A bar code reader rides on a robot's tool face, below the gripper, looking forward. It needs a support. The datum is the tool axis and the tool face, with angles seen from the front and the reader hanging straight down.

- The support is clamped between tool face and gripper spacer (Ø63), where 2 to 3 mm are free
- Through it pass the spacer's Ø31.5 pilot, four M6 screws on Ø50 at 40°, 130°, 220° and 310°, and a Ø6 dowel on the same circle at 265°
- Reader: 62 wide, 28 high, from 26 to 94 mm ahead of the tool face, its top 73 mm below the axis; two M4 threads in the top, 40 apart, 33 mm ahead
- Reader and guard weigh 0.3 kg; the arm may jolt them with 3 g
- The reader's top should be shielded from knocks
- One per robot, 700 a year

Support and shield can be one piece: an upright behind the spacer, bent forward into a roof over the reader. It is laser cut from 2.5 mm stainless 304 and folded once, with an inside radius of 2.5 mm. No paint creeps under the clamped joint.

The roof is 74 mm wide and ends 97 mm ahead, so it covers the reader by 6 mm on each side and 3 mm in front. At 3 g the load makes 0.3 x 9.81 x 3 x 0.06 = 0.5 N m at the bend, and 74 x 2.5 mm bears that at 7 MPa.

The spacer's pilot centres the joint, so the sheet's holes are all loose: Ø32 for the pilot, Ø6.3 for the dowel, Ø6.6 for the screws. Two Ø4.5 holes take the reader's screws. Four more, on a 50 mm square, are spare. The free corners are rounded to 5 mm, since people work beside it.

CAD program (build123d, mm):

```python
"""Reader bracket. Clamped under the spacer; its foot is the roof over the code reader."""

from build123d import *

TOOL_RECESS_D = 31.5
TOOL_SCREW_R = 25
TOOL_DOWEL_D = 6
READER_SHEET, READER_TWIST, READER_HALF, READER_DROP, ROOF_END = 2.5, 5, 37, 70.5, 97
SPARE_HOLES_APART = 50
CORNER_R = 5
READER_SCREW_X = 20
READER_SCREW_Z = (33, 80)
CLEARANCE = {2: 2.4, 2.5: 2.9, 3: 3.4, 4: 4.5, 5: 5.5, 6: 6.6}


def polar(r, degrees, z=0):
    """A place on a circle about z, with its x pointing outward."""
    return Rot(0, 0, degrees) * Pos(r, 0, z)


def around(r, count, start=0, z=0):
    return [polar(r, start + 360 / count * k, z) for k in range(count)]


def pair(place, apart):
    return [place * Pos(0, side * apart / 2, 0) for side in (-1, 1)]


def tool_screw_places(z, turn=0):
    return around(TOOL_SCREW_R, 4, 45 + turn, z)


def bent(points, radius, t, plane):
    """The edge of a bent sheet: points run along its outside, turning left at each corner."""
    with BuildSketch(plane) as edge:
        with BuildLine():
            FilletPolyline(*points, radius=radius + t)
            offset(amount=t, side=Side.LEFT)
        make_face()
    return edge.sketch


def reader_bracket_holes():
    """For the spacer's pilot, its dowel and its screws, and four spare ones round it, as (place, diameter)."""
    return [(Pos(0, 0, READER_SHEET), TOOL_RECESS_D + 0.5), (polar(TOOL_SCREW_R, 270 - READER_TWIST, READER_SHEET), TOOL_DOWEL_D + 0.3),
            *[(place, CLEARANCE[6]) for place in tool_screw_places(READER_SHEET, -READER_TWIST)],
            *[(place, CLEARANCE[4]) for side in (-1, 1) for place in pair(Pos(side * SPARE_HOLES_APART / 2, 0, READER_SHEET), SPARE_HOLES_APART)]]


def reader_screw_places(y, way):
    """Two screws through the roof, and two through the guard's floor."""
    return [Pos(side * READER_SCREW_X, y, READER_SCREW_Z[way < 0]) * Rot(-90 * way, 0, 0) for side in (-1, 1)]


with BuildPart() as part:
    extrude(bent([(-READER_DROP - READER_SHEET, ROOF_END), (-READER_DROP - READER_SHEET, 0), (READER_HALF, 0)], READER_SHEET, READER_SHEET, Plane.YZ), READER_HALF, both=True)
    fillet(part.edges().filter_by(Axis.Z).group_by(Axis.Y)[-1] + part.edges().filter_by(Axis.Y).group_by(Axis.Z)[-1], CORNER_R)
    for place, d in reader_bracket_holes():
        with Locations(place):
            Hole(d / 2, READER_SHEET)
    with Locations(*reader_screw_places(-READER_DROP, 1)):
        Hole(CLEARANCE[4] / 2, READER_SHEET)

result = part.part
```
